Inside a survey drone's plastic body, this piece ties the thin outer shell to the inner frame and bridges the seam between the shell's two halves. Heights count from the seam plane and distances from the aircraft's centre, along a bearing of 330° (anticlockwise from +x, nose toward -y). The frame's aluminium floor plate has its underside at -28 mm and its edge 133 mm out; this piece is glued to that underside. The shell's inner face curves both ways, lying about 154 mm out at the seam and 137 mm out at -84 mm; two arm stubs leave it 30° to either side. Arm and landing forces go elsewhere, so it carries only its sixth of a shell of roughly 1 kg, with jolts and handling. We need 60 a year.

The face against the shell is doubly curved and fits only this corner, and 60 a year would never pay for a mould. Sintered PA12 gives the curve directly and is left bare for bonding.

A 3 mm upright web carries the load. Its shelf starts 114 mm out, so about 19 mm of it lies under the floor's edge, and the upright part begins at 139 mm, clear of that edge. Below the shelf the web slopes back into the wall, which saves material.

Glue needs area, so the web ends in 1.6 mm flanges that follow the shell with 0.15 mm left for the bond. A foot 20 mm wide runs down to -84 mm. Across the seam lies a strap 57 mm long, reaching 11 mm above and below, so both halves get the same lap. It runs 32 mm from the web's middle toward the stub at 300°, but only 25 mm toward the one at 0°: there the shell starts to round out into the stub, and over another 7 mm the glue gap would open to about 1.5 mm. A 3 mm horizontal fin stiffens the strap where the halves meet.

The joint to the floor needs area too. The web's 3 mm edge alone would give about 57 mm², and the shell pulls on it some 30 mm further out, so a 50 N push by hand could load the edge of the joint to about 9 MPa, more than glue on bare PA12 can be trusted with. The shelf therefore has a top 20 mm wide and 3 mm thick, which runs on to the foot. About 380 mm² of it lies under the floor. Spread over that width, the same push comes to 50 × 30 / (20 × 19² / 6) + 50 / 380, or about 1.4 MPa.

CAD program (build123d, mm):

```python
"""Right front rib: right as seen by someone who stands ahead of the aircraft and faces its nose."""

import functools
import math
from build123d import *

BOND = 0.15  # glue line at plastic faces
SHELL = 1.85
CROWN_Z = 78
BELLY_Z = -141
HULL_ROWS = [  # height, half width, nose, tail, fullness of the plan, how far the beak and the cheeks stand out
    (BELLY_Z, 79, 136, 132, 4.0, 0, 0), (-139, 87, 145, 140, 3.8, 0, 0), (-131, 97, 155, 149, 3.6, 0, 0), (-112, 110, 166, 160, 3.3, 1, 2),
    (-80, 124, 179, 174, 3.0, 3, 8), (-48, 133, 190, 186, 2.8, 8, 14), (-22, 138, 197, 194, 2.6, 13, 15), (0, 140.5, 202, 199, 2.5, 16, 15),
    (12, 139.5, 197, 196, 2.5, 10, 9), (26, 137.5, 187, 189, 2.6, 4, 3), (40, 135, 171, 178, 2.7, 0, 0), (54, 128, 147, 160, 2.9, 0, 0),
    (65, 114, 119, 136, 3.0, 0, 0), (72, 94, 88, 106, 2.9, 0, 0), (76, 64, 50, 66, 2.5, 0, 0), (77.5, 32, 24, 38, 2.1, 0, 0), (CROWN_Z, 4, 4, 5, 2.0, 0, 0)]
PLAN_TURNS = (0, 7, 13, 18, 23, 28, 34, 41, 50, 61, 74, 90, 108, 126, 144, 162, 180)  # round the plan from the nose
NOSE_SHARES = ((1, 0), (0.95, 0), (0.6, -0.2), (-0.05, -0.35), (-0.1, 0.45), (0, 1), (0, 0.45))  # of beak and cheek at the first turns
RIBS = {30: (114, 139), 90: (135, 176), 270: (135, 192), 330: (114, 139)}  # by bearing: where the shelf and the web's upright part start
RIB_T, RIB_FOOT, RIB_BOTTOM, LAP_H, FLANGE_T = 3, 20, -84, 11, 1.6
LAP_ENDS = (-32, 25)  # of the strap, from the web's middle; past 25 the shell rounds out into the stub at 0 degrees
FLOOR_T = 3  # thickness of the frame's floor plate
BLOCK_H = 50
FLOOR_TOP = -BLOCK_H / 2
FLOOR_Z = FLOOR_TOP - FLOOR_T


def polar(r, angle):
    return r * math.cos(math.radians(angle)), r * math.sin(math.radians(angle))


def slab(x=(-400, 400), y=(-400, 400), z=(-400, 400)):
    return Solid.make_box(x[1] - x[0], y[1] - y[0], z[1] - z[0], Plane((x[0], y[0], z[0])))


def even(rows, count):
    """Rows at even steps, on curves that pass through the given ones and never overshoot them."""
    steps = [math.hypot(b[0] - a[0], 0.6 * max(abs(v - u) for u, v in zip(a[1:4], b[1:4]))) for a, b in zip(rows, rows[1:])]
    rates = [[(v - u) / h for u, v in zip(a, b)] for a, b, h in zip(rows, rows[1:], steps)]
    slopes = [rates[0], *([2 * p * q / (p + q) if p * q > 0 else 0 for p, q in zip(a, b)] for a, b in zip(rates, rates[1:])), rates[-1]]
    for i in range(count):
        s, k = i * sum(steps) / (count - 1), 0
        while k < len(steps) - 1 and s > steps[k]:
            s, k = s - steps[k], k + 1
        t, h = s / steps[k], steps[k]
        yield [(1 + 2 * t) * (1 - t) ** 2 * a + t * (1 - t) ** 2 * h * p + t * t * (3 - 2 * t) * b + t * t * (t - 1) * h * q
               for a, b, p, q in zip(rows[k], rows[k + 1], slopes[k], slopes[k + 1])]


def plan(row):
    """The hull's outline at one height: a full oval, with the beak and two cheeks standing out of its nose."""
    z, half, nose, tail, fullness, beak, cheek = row
    side = []
    for k, turn in enumerate(PLAN_TURNS):
        ahead, across = polar(1, turn)
        r = (abs(across) ** fullness + abs(ahead) ** fullness) ** (-1 / fullness)
        out = beak * NOSE_SHARES[k][0] + cheek * NOSE_SHARES[k][1] if k < len(NOSE_SHARES) else 0
        side.append(Vector(half * r * across, -(nose if ahead > 0 else tail) * r * ahead - out, z))
    return side[::-1] + [Vector(-p.X, p.Y, p.Z) for p in side[1:-1]]


def flank_of(solid):
    return solid.faces().sort_by(SortBy.AREA)[-1]


@functools.cache
def hull(inset=0):
    rings = [plan(row) for row in even(HULL_ROWS, 30)]
    if inset:
        flank = flank_of(hull())
        rings = [[p - flank.normal_at(p) * inset for p in ring] for ring in rings]
        rings[0], rings[-1] = ([Vector(p.X, p.Y, z) for p in ring] for ring, z in ((rings[0], BELLY_Z + inset), (rings[-1], CROWN_Z - inset)))
    turns = [180 - t for t in PLAN_TURNS[::-1]] + [180 + t for t in PLAN_TURNS[1:]]
    return Solid.make_loft([Wire([Edge.make_spline(ring, periodic=True, parameters=turns)]) for ring in rings])


bearing = 330

start, fin = RIBS[bearing]
far, face = start + 100, Plane.XZ.rotated((0, 0, bearing))
with BuildPart() as flange:
    add(slab((start / 2, far), (-RIB_FOOT / 2, RIB_FOOT / 2), (RIB_BOTTOM, 0)).rotate(Axis.Z, bearing))
    add(slab((start, far), LAP_ENDS, (-LAP_H, LAP_H)).rotate(Axis.Z, bearing))
    add(hull(SHELL + BOND + FLANGE_T), mode=Mode.SUBTRACT)
with BuildPart() as part:
    with BuildSketch(face):
        Polygon((start, FLOOR_Z), (start, FLOOR_Z - 5), (start + 0.9 * (FLOOR_Z - RIB_BOTTOM), RIB_BOTTOM), (far, RIB_BOTTOM), (far, LAP_H), (fin + 4, LAP_H), (fin, FLOOR_Z), align=None)
    extrude(amount=RIB_T / 2, both=True)
    add([flange.part, slab((fin + 5, far), LAP_ENDS, (-RIB_T / 2, RIB_T / 2)).rotate(Axis.Z, bearing)])
    add(slab((start, far), (-RIB_FOOT / 2, RIB_FOOT / 2), (FLOOR_Z - RIB_T, FLOOR_Z)).rotate(Axis.Z, bearing))  # the shelf's top, glued to the floor
    add(hull(SHELL + BOND), mode=Mode.INTERSECT)

result = part.part
```
